The foot is the base of a one-gram hopping robot, and everything else stands on it. Datum: centre of its top face, with the mast toward -x. Twenty are needed a year.

- A folding linkage is glued on top by its 10 x 5 mm end plate, centred, long side along x.
- Cage ribs of 0.25 mm rod enter on all four diagonals, 25 mm from the centre.
- On the two diagonals toward -x stand mast rods of 0.3 mm at 11.25 mm, and floor stubs of 0.5 mm at 12.25 and 22 mm. All rods are glued in; ribs and mast rods lean.
- A 0.15 mm line is tied round the foot at x = -6.1, y = 5.3, and a drop of glue keeps its knot from sliding. It snatches with 0.5 N, upward and toward the centre plane, at 35 to 84 degrees from the foot.
- The mast presses down with 0.3 N.
- Mass at most 70 mg.
- Sheet comes from shop stock, which has no carbon fibre. There is no money for tooling.

All the rods stand on the diagonals, so the foot is a cross with light bracing. A solid square of 32 mm would weigh 0.37 g in 0.2 mm G10; this truss weighs about 0.05 g. G10 is the strong choice among stocked sheets, and a laser cuts the outline and holes without tooling. The foot is laid on the sheet with the fibres along its diagonals, at 45 degrees to x; on the bias the diagonals would have only about half the strength.

The diagonals are 0.7 mm wide. They swell to 1.6 mm at 3 mm from the centre, close to where they leave the glued plate and bend most, and run back to 0.7 mm at 7.5 mm. A 0.25 mm rim and two 0.15 mm brace squares tie them together. Two ties of 0.35 mm cross between the mast's two diagonals: one joins the mast's feet, and the other takes the line near its end, so that the diagonal beside it bears the snatch.

Each hole is 0.2 mm larger than its rod, for glue and lean, with a land of 0.25 mm round it.

The part in CadQuery (millimetres):

```python
"""Foot."""

import math
import cadquery as cq

PLATE_L = 10
FOOT_T = 0.2
ANCHOR_R = 25
CORNER_R = 22.5
RIM = CORNER_R / math.sqrt(2)  # half the side of the rim
NODE = RIM / 2  # where the braces cross the diagonals
SPAR_W = 0.7
ROOT_W = 1.6  # of a spar where it leaves the bottom plate
ROOT_R = (1, 3, 7.5)  # from the centre: where a root begins, is widest and runs out
TIE_W = 0.35
RIM_W = 0.25
BRACE_W = 0.15
TRUSS_R = 0.1  # in the corners of the truss
GLUE_PLAY = 0.2  # rods in laser-cut holes
LAND_W = 0.25  # round each hole
STUB_D = 0.5
LONG_R = CORNER_R - 0.5  # the long stubs stand just inside the rim's corners
SHORT_R = CORNER_R / 2 + 1  # the short stubs stand just outside the mast rods
MAST_D = 0.3  # the pair stays straight to 0.38 N; a launch puts 0.18 N on it, a stall 0.3
ARCH_D = 0.25
BOSS_L = 0.3
X_MOTOR = -PLATE_L / 2
RETRACT_BAY = 1.55
X_RETRACT = X_MOTOR - BOSS_L - RETRACT_BAY / 2
CORNERS = (225, 135, 45, 315)  # the first two lie on the mast's side


def turned(body, turn):
    return body.rotate((0, 0, 0), (0, 0, 1), turn)


def square_ring(half, width, turn=0):
    outer, inner = 2 * half + width, 2 * half - width
    ring = cq.Workplane("XY").rect(outer, outer).rect(inner, inner).extrude(-FOOT_T)
    return turned(ring, turn)


def discs(corners, radius, diameter):
    points = [(radius * math.cos(math.radians(turn)), radius * math.sin(math.radians(turn))) for turn in corners]
    return cq.Workplane("XY").pushPoints(points).circle(diameter / 2).extrude(-FOOT_T)


def make_foot():
    rings = [square_ring(RIM, RIM_W), square_ring(CORNER_R / 2, BRACE_W, 45), square_ring(NODE, BRACE_W)]
    holes = [(CORNERS, ANCHOR_R, ARCH_D), (CORNERS[:2], LONG_R, STUB_D), (CORNERS[:2], SHORT_R, STUB_D), (CORNERS[:2], CORNER_R / 2, MAST_D)]
    root_edge = [(radius, width / 2) for radius, width in zip(ROOT_R, (SPAR_W, ROOT_W, SPAR_W))]

    spar = cq.Workplane("XY").rect(2 * ANCHOR_R, SPAR_W).extrude(-FOOT_T)
    truss = turned(spar, 45).union(turned(spar, -45))
    for ring in rings:
        truss = truss.union(ring)
    for x in (-NODE, X_RETRACT):  # ties between the mast's two diagonals: at the mast's feet, and where the line is tied
        truss = truss.union(cq.Workplane("XY").center(x, 0).rect(TIE_W, -2 * x).extrude(-FOOT_T))
    for corners, radius, rod_d in holes:
        truss = truss.union(discs(corners, radius, rod_d + GLUE_PLAY + 2 * LAND_W))

    # round the inside corners: out and back for the outline, in and back for the windows
    face = truss.faces(">Z").val()
    outline = face.outerWire().offset2D(TRUSS_R)[0].offset2D(-TRUSS_R)[0]
    windows = [wire.offset2D(-TRUSS_R)[0].offset2D(TRUSS_R)[0] for wire in face.innerWires()]
    foot = cq.Workplane(obj=cq.Solid.extrudeLinear(outline, windows, cq.Vector(0, 0, -FOOT_T)))

    root = cq.Workplane("XY").polyline([(x, -y) for x, y in root_edge] + root_edge[::-1]).close().extrude(-FOOT_T)
    for turn in CORNERS:
        foot = foot.union(turned(root, turn))
    for corners, radius, rod_d in holes:
        foot = foot.cut(discs(corners, radius, rod_d + GLUE_PLAY))
    return foot


result = make_foot()
```
